Cover the inner side of a dinosaur's right leg, from the body down. An outer half meets yours in the leg's middle, and other foam covers the foot.

Datum: middle of the base, floor level; X toward the head, Y left, Z up. Inside runs a 100 mm square steel column at Y -400, through X -1,415, Z 700, then X -790, Z 1,110, to the hip at X -680, Z 1,360. A beam leaves it there toward the body. Two 8 mm rod hoops, round the knee and the shin, are bent to your inner surface.

The leg stands still, but the body above rocks 4.2° about a crosswise axis at X -680, Z 1,481, and 1° more if it reaches its buffers. Stretch skin hides the gap. The column's foot is bolted down at Z 182, after your piece is on, and the bolts need a long spanner. 20 a year.

The order of assembly sets the lower end. This half goes on before the leg is bolted to the base, so it stops just above the ankle, almost 0.6 m over the foot bolts. A fitter can reach in from the inner side, and a separate piece closes the ankle afterwards.

The body's movement sets the upper end. I cut the thigh back to 45 mm from the body's surface. The top rear corner of the thigh is about 455 mm from the rocking axis; at 5.2° the body moves 41 mm there, less than the gap, so they do not touch even on the buffers. The same cut opens the thigh toward the body, and the hip beam passes through without a hole of its own.

It is moulded foam with a 32 mm wall, which thins to about 15 mm where the calf's furrow is sunk into the outside, hollow round the column and glued to the two hoops. Parted along the leg's middle, it draws sideways from a two-part mould.

The model, in build123d:

```python
"""Right leg inner foam."""

import math
from bisect import bisect
from functools import cache
from build123d import *
from build123d.topology.one_d import BRepBuilderAPI_MakeEdge, BRepBuilderAPI_MakeVertex, TopoDS_Wire, gp_Dir, gp_Pnt
from build123d.topology.two_d import BRep_Builder, BRepBuilderAPI_MakeFace, TopoDS_Shell, gp_Pln

LIMB_WALL = 32
SKIN_LAP = 30
TRUNK = [
    (-4450, -765, -1375, 201, 1846, 1866, 8),
    (-4225, -975, -1455, 203, 1909, 1996, 30),
    (-3945, -1230, -1580, 207, 1987, 2116, 48),
    (-3630, -1510, -1710, 189, 2044, 2228, 76),
    (-3335, -1795, -1650, 150, 2072, 2290, 93),
    (-2980, -2040, -1405, 119, 2023, 2300, 112),
    (-2610, -2115, -1050, 87, 1880, 2220, 129),
    (-2240, -1995, -695, 59, 1694, 2090, 150),
    (-1910, -1790, -435, 45, 1558, 2028, 178),
    (-1560, -1515, -220, 31, 1424, 2006, 212),
    (-1210, -1200, -73, 17, 1290, 2030, 250),
    (-800, -800, 10, 0, 1132, 2133, 298),
    (-400, -400, 59, 0, 1005, 2188, 348),
    (0, 0, 83, 0, 1025, 2176, 420),
    (450, 450, 89, 0, 1035, 2090, 440),
    (900, 900, 80, 0, 1045, 1970, 385),
    (1400, 1400, 15, -13, 1145, 1760, 256),
    (1770, 1750, -94, -19, 1210, 1700, 184),
    (2210, 2170, -220, -25, 1368, 1866, 164),
    (2440, 2378, -317, -25, 1432, 1922, 172),
]
TAIL_AT = (-1210, -1910, -2610)  # stations of the three tail hinges
NECK_AT, HEAD_AT = 1400, 2210
GAPS = {"tail root": (TAIL_AT[0], 90, 2), "tail middle": (TAIL_AT[1], 50, 1), "tail tip": (TAIL_AT[2], 36, 1), "neck": (NECK_AT, 92, 2), "head": (HEAD_AT, 76, 2), "jaw": (200, 80, 2)}
HIP_GAP = 45
CREASE = [(-1210, 138), (-800, 142), (-300, 142), (200, 148), (700, 148), (1050, 144), (1400, 126), (1770, 119), (2210, 121), (2440, 110)]
FLANKS = {-1: (290, 1545, 530, 360), 1: (510, 1570, 310, 335)}  # swell of the rib cage, right and left: x, z, half length, half height
FLANK_SWELL, FLANK_RIB, FLANK_FOLD = 30, (250, 11), 10  # height; pitch and depth of the ribs; depth of the long folds under them
SHOULDER_SWELL = (1010, 88, 170, 36, 60)  # station, degrees, spread along, spread round, height
TORSO_STEP, TAIL_STEP, LIMB_STEP = 42, 45, 1 / 4  # from section to section: mm, mm, rows
TORSO_FACETS, NECK_FACETS = 30, 20  # from ridge to crease; a wrinkle slants back a quarter of its pitch in each
NECK_WRINKLE, THROAT_BAND = 66, 131  # pitches
ARM_CREASES, LEG_CREASES, CALF = (2.8, 5.6, 7.6), (8.3,), 6.6  # rows of the limbs
RIGHT_LEG = [(-520, -10, 2085, 0, 270, 70), (-560, -160, 1990, 0, 400, 124), (-655, -250, 1850, -3, 460, 150), (-735, -327, 1630, -5, 410, 170), (-738, -380, 1375, -10, 345, 176), (-765, -412, 1160, -22, 265, 165), (-905, -416, 1025, -46, 228, 170), (-1100, -412, 935, -55, 196, 158), (-1255, -400, 820, -48, 114, 120), (-1390, -395, 715, -27, 122, 120), (-1440, -398, 555, -10, 122, 116), (-1468, -420, 360, -3, 156, 140), (-1450, -415, 152, 0, 168, 166)]
LEFT_LEG = [(-520, 100, 2085, 0, 270, 70), (-530, 255, 1990, 2, 400, 124), (-545, 365, 1840, 9, 460, 155), (-540, 470, 1570, 22, 520, 186), (-345, 515, 1320, 20, 430, 180), (-70, 535, 1175, 8, 225, 155), (-42, 532, 1005, -8, 150, 130), (-85, 526, 865, 0, 160, 116), (-65, 524, 755, 21, 180, 114), (70, 522, 660, 45, 166, 118), (240, 522, 570, 62, 156, 135), (435, 530, 522, 75, 112, 165), (590, 550, 490, 78, 66, 170)]
LIMB_FULL, GROIN = 2.3, 1.5  # 2 is an ellipse; how much fuller a thigh is toward the body
ROCK_TOP = 418
ANKLE = 8.5  # below this row, the inside of the right leg is closed only after its foot is bolted down
RAIL = (75, 150, 5)  # box sections: width, height, wall
HEAVY = 12
SOLE = 20
COLUMN = (100, 100, 5)
FOOT_Z = RAIL[1] + SOLE + HEAVY
HIP_X, BEAM_Z = -680, 1360
LEFT_Y = 520
LEFT_COLUMN = [(420, FOOT_Z), (420, 515), (-90, 790), (-50, 1220), (HIP_X, BEAM_Z)]


def sin(degrees):
    return math.sin(math.radians(degrees))


def cos(degrees):
    return math.cos(math.radians(degrees))


def steps(first, last, pitch):
    """Even steps from first to last, about one pitch apart."""
    count = max(round(abs(last - first) / pitch), 1)
    return [first + (last - first) * k / count for k in range(count + 1)]


def bell(value, middle, spread):
    return math.exp(-(((value - middle) / spread) ** 2))


def ramp(value, start, end):
    """A smooth rise from 0 at start to 1 at end."""
    t = min(max((value - start) / (end - start), 0), 1)
    return t * t * (3 - 2 * t)


def along(rows, s):
    """The values at station s, on smooth curves through rows that begin with their station."""
    k = min(max(bisect([row[0] for row in rows], s) - 1, 0), len(rows) - 2)
    p, a, b, q = rows[max(k - 1, 0)], rows[k], rows[k + 1], rows[min(k + 2, len(rows) - 1)]
    h = b[0] - a[0]
    t = (s - a[0]) / h
    return [(1 + 2 * t) * (1 - t) ** 2 * a[i] + t * t * (3 - 2 * t) * b[i] + h * t * (1 - t) * ((1 - t) * (b[i] - p[i]) / (b[0] - p[0]) - t * (q[i] - a[i]) / (q[0] - a[0])) for i in range(1, len(a))]


def counted(rows):
    return [(k, *row) for k, row in enumerate(rows)]


def oval(turn, power):
    """Across and along, on a full oval of half size 1, at an angle from its end."""
    size = (abs(sin(turn)) ** power + abs(cos(turn)) ** power) ** (-1 / power)
    return size * sin(turn), size * cos(turn)


def faceted(facets):
    """The solid inside flat facets, each a row of points; neighbours share their corners and edges."""
    corner = cache(lambda p: BRepBuilderAPI_MakeVertex(gp_Pnt(*p)).Vertex())
    side = cache(lambda p, q: BRepBuilderAPI_MakeEdge(corner(p), corner(q)).Edge())
    builder, shell = BRep_Builder(), TopoDS_Shell()
    builder.MakeShell(shell)
    for points in facets:
        rim, pairs = TopoDS_Wire(), list(zip(points, points[1:] + points[:1]))
        builder.MakeWire(rim)
        for p, q in pairs:
            builder.Add(rim, side(p, q) if p < q else side(q, p).Reversed())
        normal = (sum((p[k - 2] - q[k - 2]) * (p[k - 1] + q[k - 1]) for p, q in pairs) for k in range(3))
        builder.Add(shell, BRepBuilderAPI_MakeFace(gp_Pln(gp_Pnt(*points[0]), gp_Dir(*normal)), rim, False).Face())
    shell.Closed(True)
    return Solid(Shell(shell))


def lofted(sections, doubled=False):
    """The solid through a row of sections, each a ring of points, in flat facets; in a doubled ring, those of the way back lie parallel to those of the way out."""
    facets, sections = [], [[tuple(point) for point in ring] for ring in sections]
    for a, b in zip(sections, sections[1:]):
        for k in range(len(a)):
            back = doubled and 2 * k > len(a)
            facets += [(a[k - 1], a[k], b[k] if back else b[k - 1]), (b[k - 1], a[k - 1] if back else a[k], b[k])]
    return faceted([sections[0][::-1], *facets, sections[-1]])


def lump(surface, stations, turns):
    """The solid inside a surface, or inside a part of it."""
    return lofted([[surface(s, turn) for turn in turns] for s in stations])


def largest(shape):
    return max(shape.solids(), key=lambda solid: solid.volume)


def trunk(s, turn, inset=0.0):
    """A point of the plain trunk: turn is 0 on the back and 90 on the left flank."""
    x, y, heading, low, high, half = along(TRUNK, s)
    across, up = max(half - inset, 5) * sin(turn), max((high - low) / 2 - inset, 5) * cos(turn)
    return Vector(x - across * sin(heading), y + across * cos(heading), (low + high) / 2 + up)


def brink(gap, way):
    """The station at which the foam stops, ahead of a gap (1) or behind it (-1)."""
    return GAPS[gap][0] + way * GAPS[gap][1] / 2


def flank_swell(s, turn):
    x, z, long, high = FLANKS[1 if sin(turn) > 0 else -1]
    out = math.hypot((s - x) / long, (trunk(s, turn).Z - z) / high)
    ribs = FLANK_RIB[1] * sin(180 * (s - x) / FLANK_RIB[0]) ** 4 * ramp(out, 1, 0.7)
    return FLANK_SWELL * ramp(out, 1.25, 0.4) - ribs - 12 * bell(out, 1, 0.15) * ramp(trunk(s, turn).Z, z + high / 3, z - high / 2)


def relief(s, turn):
    """Ridge, muscles, creases and wrinkles, as a height over the plain trunk."""
    down = abs((turn + 180) % 360 - 180)
    bare = math.prod(ramp(abs(s - GAPS[gap][0]) - GAPS[gap][1] / 2, SKIN_LAP, 2 * SKIN_LAP) for gap in ("neck", "head"))
    if s < TAIL_AT[0]:
        rings = 5 * cos(90 * (s - brink("tail root", -1)) / TAIL_STEP) ** 2 * (brink("tail middle", 1) + TAIL_STEP < s < brink("tail root", -1) - TAIL_STEP) * bell(down, 85, 45)
        return -along(TRUNK, s)[5] / along(TRUNK, TAIL_AT[0])[5] * 9 * bell(down, CREASE[0][1], 9) - rings
    crease = along(CREASE, s)[0]
    ridge = 14 * (math.exp(-down / 8) - bell(down, 0, 35))
    at, round_at, long, wide, high = SHOULDER_SWELL
    muscles = high * bell(s, at, long) * bell(down, round_at, wide) + flank_swell(s, turn)
    slant = (TORSO_FACETS if s < NECK_AT else NECK_FACETS) / 4 * down / crease
    wrinkles = 7 * sin(180 * ((s - brink("neck", math.copysign(1, s - NECK_AT))) / NECK_WRINKLE + slant)) ** 4 * ramp(s, 1150, 1190) * ramp(s, 2440, 2330) * ramp(down, 20, 60) * ramp(down, crease, crease - 20)
    bands = 9 * sin(180 * (s - HEAD_AT) / THROAT_BAND) ** 8 * ramp(s, 1700, 1760) * ramp(down, crease, crease + 18)
    folds = FLANK_FOLD * cos(90 * TORSO_FACETS * down / crease) ** 2 * (0.83 < down / crease < 0.97) * ramp(s, -330, -130) * ramp(s, 850, 700)
    return ramp(s, TAIL_AT[0] + 90, -900) * ridge + muscles - (wrinkles + bands) * bare - folds - 9 * bell(down, crease, 9)


def hide(s, turn, inset=0.0):
    """A point of the sculpted trunk."""
    return trunk(s, turn, inset - relief(s, turn))


@cache
def torso_bulk(legs, gap):
    """The torso at the legs or at the arms, with a gap all round."""
    first, last = (TAIL_AT[0] - 200, 400) if legs else (700, 1300)
    return lump(lambda s, turn: hide(s, turn, -gap), steps(first, last, 1.5 * TORSO_STEP), range(0, 360, 8))


def limb(rows, wall=0.0):
    """The surface of a leg or an arm, or of the room inside its wall: turn is 0 in front and 90 on the left."""
    leg = rows in (RIGHT_LEG, LEFT_LEG)

    def surface(k, turn, inset=0.0):
        x, y, z, tilt, deep, wide = along(counted(rows), k)
        across, ahead = oval(turn, LIMB_FULL)
        thigh = ramp(k, 1, 2.5) * ramp(k, 0.7 * len(rows), 0.45 * len(rows))
        calf = leg * bell(k, CALF, 0.9) * (0.12 * bell(ahead, -0.25, 0.14) - 0.12 * bell(ahead, -0.7, 0.25))
        furrow = 0 if wall else thigh * (0.09 * bell(ahead, 0.45, 0.16) + 0.07 * bell(ahead, -0.5, 0.14)) + calf
        inset += wall or 5 * cos(90 * k / LIMB_STEP) ** 2 * sum(bell(k, row, 0.6) for row in (LEG_CREASES if leg else ARM_CREASES)) * ramp(ahead, -0.9, 0)
        wide *= 1 + (GROIN - 1) * ramp(k, 5.6, 4) * (leg and across * y < 0)
        ahead *= max(deep - inset, 12) * (1 - 0.02 * abs(across))
        return Vector(x + ahead * cos(tilt), y + across * max(wide - inset, 12) * (1 - furrow), z + ahead * sin(tilt))

    return surface


def limb_turns(leg, side):
    """Round the left (1) or the right (-1) half."""
    return steps(90 * side - 90, 90 * side + 90, 7 if leg else 10)


rows = RIGHT_LEG
side = 1
first = 0
last = ANKLE

standing = rows is RIGHT_LEG
half = lump(limb(rows), steps(first, last, LIMB_STEP), limb_turns(True, side))
half -= lump(limb(rows, LIMB_WALL), steps(0.5, len(rows) - (0.9 if standing else 1.25), 2 * LIMB_STEP), range(9, 360, 18))
half = largest(half - torso_bulk(True, HIP_GAP))
with BuildPart() as foam:
    add(half)
    if not standing:
        with Locations((LEFT_COLUMN[0][0], LEFT_Y, ROCK_TOP)):
            Box(COLUMN[0], COLUMN[1], 5 * LIMB_WALL, mode=Mode.SUBTRACT)

result = foam.part
```
